Four of these, 240 a year, hold a 60 cc twin clear of a UAV's 9 mm firewall. Measured from the firewall's front face, the engine plate's rear face is at 114 mm; an M5 screw comes through it, reaches 14 mm further and clamps with 7 kN. At the firewall each post sits in two rubber isolators with 8 mm bores and 22 mm flanges, 4 mm thick, one on each face, to be squeezed to 3.5 mm by an M5 x 12 screw and a 1.5 mm washer from behind. The rubber takes no bending, so when the engine runs through its roll resonance the engine end sees 25 N m.

Bending grows from nothing at the rubber to 25 N m at the engine, so the post grows too: 12 mm behind, 20 in front. Stress then stays near 32 MPa. A plain 12 mm shank would see about 150 MPa at the foot and crack in time.

The foot is 30 mm across with a recess of 24 x 0.5 mm, so it bears on its rim. Under 7 kN that ring starts to lift at 7 kN x 6.1 mm = 43 N m; a flat foot would start at about 25, just where the load is.

At the back, an 8 mm spigot passes both isolators and ends 12.5 mm behind the firewall's front face. The washer stops on it, which sets the rubber's squeeze. Inside the chamfer that stop is a ring of only 7.2 x 5.3 mm, or 19 mm², so this screw gets 3 N m: about 3 kN and 160 MPa. At 7 kN the ring would see 375 MPa and crush, since 6061-T6 yields at 276. A 22 mm flange covers the front isolator.

All of it is round, so it is turned from 6061-T6 bar and tapped M5 at both ends.

CAD program (build123d, mm):

```python
"""Stand-off. The foot is recessed, so that it bears on its rim and can't rock on the engine plate."""

from build123d import *

HARD_PLY = 9
PITCH = {3: 0.5, 4: 0.7, 5: 0.8, 6: 1, 8: 1.25}
MOUNT_X = 124
RUBBER = (22, 8, 4)
RUBBER_SQUEEZE = 0.5
STANDOFF_D = (12, 20)
STANDOFF_SPIGOT = 8
STANDOFF_FOOT, STANDOFF_RECESS = (30, 3, 10), (24, 0.5)  # foot: diameter, rim, flare; recess: diameter, depth
ENGINE_PLATE_T = 10
FLIP = Rot(180, 0, 0)


def figure(points, r=0):
    """A polygon, with round corners."""
    turn = sum(a[0] * b[1] - a[1] * b[0] for a, b in zip(points, [*points[1:], points[0]]))
    with BuildSketch() as sketch:
        Polygon(*(points if turn > 0 else points[::-1]), align=None)
        if r:
            fillet(sketch.vertices(), r)
    return sketch.face()


def tapped(at, d, depth):
    """A blind thread along -z, with its core hole three pitches deeper."""
    core, floor = (d - PITCH[d]) / 2, -depth - 3 * PITCH[d]
    return Solid.revolve(figure([(0, 0), (d / 2, 0), (d / 2, -depth), (core, -depth), (core, floor), (0, floor - 0.6 * core)]), 360, Axis.Y).moved(at * Rot(90, 0, 0))


STANDOFF_GAP = RUBBER[2] - RUBBER_SQUEEZE
STANDOFF_Z = (-HARD_PLY - STANDOFF_GAP, STANDOFF_GAP, MOUNT_X - ENGINE_PLATE_T)  # spigot's end, flange, front
STANDOFF_THREAD = (13, 16)


def standoff_profile():
    back, flange, front = STANDOFF_Z
    spigot, rim, neck, root, foot, recess = (d / 2 for d in (STANDOFF_SPIGOT, RUBBER[0], *STANDOFF_D, STANDOFF_FOOT[0], STANDOFF_RECESS[0]))
    heel, floor = front - STANDOFF_FOOT[1], front - STANDOFF_RECESS[1]
    return [(0, back), (spigot - 0.4, back), (spigot, back + 0.4), (spigot, flange), (rim, flange), (rim, flange + 3), (neck, flange + 9),
            (root, heel - STANDOFF_FOOT[2]), (foot, heel), (foot, front - 0.5), (foot - 0.5, front), (recess, front), (recess, floor), (0, floor)]


profile = standoff_profile()
cuts = [tapped(Pos(0, 0, STANDOFF_Z[0]) * FLIP, 5, STANDOFF_THREAD[0]), tapped(Pos(0, 0, STANDOFF_Z[2] - STANDOFF_RECESS[1]), 5, STANDOFF_THREAD[1])]

with BuildPart() as piece:
    with BuildSketch(Plane.XZ):
        add(figure(profile))
    revolve(axis=Axis.Z)
    if cuts:
        add(list(cuts), mode=Mode.SUBTRACT)

result = piece.part
```
